This wheel turns a telescope mount's output shaft at a fifth of the speed of a 20-tooth pinion, through a round-tooth belt of 3 mm pitch and 9 mm width, with 3.9 N m steady and 8 N m at worst. Heights run from the bearing's inner ring, whose 60 mm face it presses on through a 67 mm opening: the belt's middle is at 20.15 mm, a neighbouring wheel turns below 12.15 mm outside radius 43 mm, and a slip ring sits on top at 26.15 mm, with a 22 mm case reaching down the middle and three holes on radius 17.5 mm. The shaft ends 0.65 mm below the ring's face and offers a 29.7 mm spigot that reaches up to 2.35 mm, six M5 holes on radius 20 mm from 0°, and two 5 mm dowels there at 30° and 270°, which reach up to 6.85 mm; make 100 a year.

Five to one from 20 teeth means 100 teeth, a pitch radius of 47.7 mm and 3.9 / 0.0477 = 82 N in the belt. The wheel is PETG, printed on its flat top side so that the nozzle draws every tooth. The flange that prints last is coned and needs no support. Its underside is at 13.65 mm, 1.5 mm over the neighbouring wheel.

A 60 mm boss reaches down to the bearing's inner ring. Six M5 screws clamp it, with their heads sunk so that the slip ring can sit flat above. The dowels take the torque: 8 N m on two at 20 mm is 200 N each. Their holes are reamed to 5.07 mm, to slip over both at once.

The slip ring's case is centred in a 22.3 mm bore. Between boss and rim, a 4 mm web with six 4 mm spokes saves material.

CAD program (build123d, mm):

```python
"""Output pulley. Its boss bears on the upper bearing's inner ring; the slip ring's case is piloted in its bore.
The ring's face, from which the brief gives its heights, lies here at z = 53.85 (INNER_TOP)."""

import math
from collections import namedtuple
from build123d import *

UP = (Align.CENTER, Align.CENTER, Align.MIN)
CUT = Mode.SUBTRACT
CENTRE = (0, 0)


def polar(radius, angle, about=CENTRE):
    return about[0] + radius * math.cos(math.radians(angle)), about[1] + radius * math.sin(math.radians(angle))


def circle_of(count, radius, first=0):
    return [polar(radius, first + 360 * k / count) for k in range(count)]


PLAY = 0.3  # between printed pieces that slip together
LEAD_IN = 0.5
Screw = namedtuple("Screw", "d length pilot clear pocket bridge")  # bridge: the step of a seat that is printed over its pocket
M5 = Screw(5, 20, 4, 5.5, 10.5, 0.4)  # thread-forming screws for plastic
DOWEL_SLIP = 5.07
DOWEL_HOLE = 9
WALL = 4
PITCH = 3
BELT_LAND = 0.38
GROOVE_DEPTH, GROOVE_R, GROOVE_MOUTH = 1.3, 0.95, 2.4
OUTPUT = 100
BELT_TEETH = {1: 79, 2: 71, 3: 71, 4: 71, 5: 116}  # 237, 213 and 348 long
LEVEL_STEP = 14
LEVEL = {stage: 18 + LEVEL_STEP * (stage - 1) for stage in BELT_TEETH}  # the middle of each belt
TOOTH_FACE, WHEEL_W, FLANGE = 9.4, 12, 1  # between the flanges, over them, their height above the teeth
PULLEY_WEB = 4
MAIN_W = 9
MAIN_INNER = 60
MAIN_Z, MAIN_SPAN = 6, 30
PRELOAD = 0.15  # the inner spacer is so much shorter than the outer, which takes up the end play of both bearings
OUTER_TOP = MAIN_Z + 2 * MAIN_W + MAIN_SPAN
INNER_TOP = OUTER_TOP - PRELOAD
HUB_PILOT = 30
HUB_SPIGOT = 3
HUB_CIRCLE = 20
HUB_GRIP = 6
HUB_SCREWS, DOWEL_TURNS = circle_of(6, HUB_CIRCLE), (30, 270)  # the dowels carry the torque, and let each piece on one way round only
HUB_DOWELS = [polar(HUB_CIRCLE, turn) for turn in DOWEL_TURNS]
OUTPUT_TOP = LEVEL[5] + WHEEL_W / 2
OUTPUT_LIP = 0.5  # the output pulley's coned flange is so much thicker, for a rim of three layers
RING_D = 22
RING_FLANGE_T = 2.4
RING_SCREWS = circle_of(3, 17.5, 90)


def pitch_radius(teeth):
    return teeth * PITCH / (2 * math.pi)


def rounds(places, d, z0, z1, mode=Mode.ADD):
    """Upright bosses, or with CUT holes, from z0 to z1."""
    with Locations(*[(x, y, z0) for x, y in places]):
        Cylinder(d / 2, z1 - z0, align=UP, mode=mode)


def mouths(places, d, z, facing=1):
    """Lead-in chamfers on upright holes that open at z, upward or (facing -1) downward."""
    with Locations(*[Pos(x, y, z - facing * LEAD_IN) * Rot(90 - 90 * facing, 0, 0) for x, y in places]):
        Cone(d / 2, d / 2 + LEAD_IN, LEAD_IN, align=UP, mode=CUT)


def bridged_seats(places, screw, z, up=1, square=False):
    """Screw seats that face the print bed: the nozzle spans each pocket with a slot first, and then with a square."""
    width = screw.clear + 0.1
    for length, depth in ((screw.pocket, screw.bridge), (width, 2 * screw.bridge)):
        with BuildSketch(*[Pos(x, y, z) for x, y in places]) as gaps:
            Rectangle(length, width)
            if not square:
                Circle(screw.pocket / 2, mode=Mode.INTERSECT)
        extrude(gaps.sketch, amount=up * depth, mode=CUT)


def section(*points):
    """A half section through (radius, z), to be revolved about z."""
    with BuildSketch(Plane.XZ, mode=Mode.PRIVATE) as half:
        Polygon(*points, align=None)
    return half.sketch


def raised(face, height, mode=Mode.ADD):
    extrude(face, amount=height, dir=(0, 0, 1), mode=mode)


def tip_radius(teeth):
    return pitch_radius(teeth) - BELT_LAND


def toothed(teeth, z):
    """The outline of an HTD 3M wheel, with a groove on +x."""
    tip, edges = tip_radius(teeth), []
    floor = tip - GROOVE_DEPTH + GROOVE_R
    mouth = math.sqrt(tip**2 - GROOVE_MOUTH**2 / 4)
    flank = polar(GROOVE_R, 110, (floor, 0))
    groove = [(mouth, -GROOVE_MOUTH / 2), (flank[0], -flank[1]), (tip - GROOVE_DEPTH, 0), flank, (mouth, GROOVE_MOUTH / 2)]
    for k in range(teeth):
        a, b, c, d, e = [Vector(x, y, z).rotate(Axis.Z, 360 * k / teeth) for x, y in groove]
        crest, following = Vector(tip, 0, z).rotate(Axis.Z, 360 * (k + 0.5) / teeth), a.rotate(Axis.Z, 360 / teeth)
        edges += [Edge.make_line(a, b), Edge.make_three_point_arc(b, c, d), Edge.make_line(d, e), Edge.make_three_point_arc(e, crest, following)]
    return Face(Wire(edges))


def flanged_wheel(teeth, z, up=1):
    """Teeth centred on z between two flanges; the one that prints last, toward up, is coned."""
    tip, inner, outer = tip_radius(teeth), TOOTH_FACE / 2, WHEEL_W / 2
    raised(toothed(teeth, z - inner), TOOTH_FACE)
    rounds([CENTRE], 2 * (tip + FLANGE), *sorted((z - up * outer, z - up * inner)))
    revolve(section((0, z + up * inner), (tip, z + up * inner), (tip + FLANGE, z + up * (inner + FLANGE)), (tip + FLANGE, z + up * outer), (0, z + up * outer)), Axis.Z)


def dowel_holes(places, z, facing):
    """Holes in a face at z that slip over the hub's dowels."""
    rounds(places, DOWEL_SLIP, *sorted((z, z - facing * DOWEL_HOLE)), CUT)
    mouths(places, DOWEL_SLIP, z, facing)


rim, web, seat = tip_radius(OUTPUT) - 5, OUTPUT_TOP - PULLEY_WEB, INNER_TOP + HUB_GRIP
with BuildPart() as pulley:
    flanged_wheel(OUTPUT, LEVEL[5], up=-1)
    extrude(pulley.faces().sort_by(Axis.Z)[0], amount=OUTPUT_LIP)
    with BuildSketch(Plane.XY.offset(web)):  # pockets between six spokes
        Circle(rim)
        Circle(MAIN_INNER / 2, mode=CUT)
        with PolarLocations(0, 3):
            Rectangle(2 * rim, WALL, mode=CUT)
    extrude(amount=-WHEEL_W, mode=CUT)
    rounds([CENTRE], MAIN_INNER, INNER_TOP, web)
    rounds([CENTRE], RING_D + PLAY, INNER_TOP, OUTPUT_TOP, CUT)
    mouths([CENTRE], RING_D + PLAY, OUTPUT_TOP)
    rounds([CENTRE], HUB_PILOT, INNER_TOP, INNER_TOP + HUB_SPIGOT + LEAD_IN, CUT)
    mouths([CENTRE], HUB_PILOT, INNER_TOP, facing=-1)
    rounds(HUB_SCREWS, M5.clear, INNER_TOP, OUTPUT_TOP, CUT)
    rounds(HUB_SCREWS, M5.pocket, seat, OUTPUT_TOP, CUT)
    bridged_seats(HUB_SCREWS, M5, seat, up=-1)
    dowel_holes(HUB_DOWELS, INNER_TOP, facing=-1)
    rounds(RING_SCREWS, M5.pilot, OUTPUT_TOP + RING_FLANGE_T - M5.length - 1, OUTPUT_TOP, CUT)

result = pulley.part
```
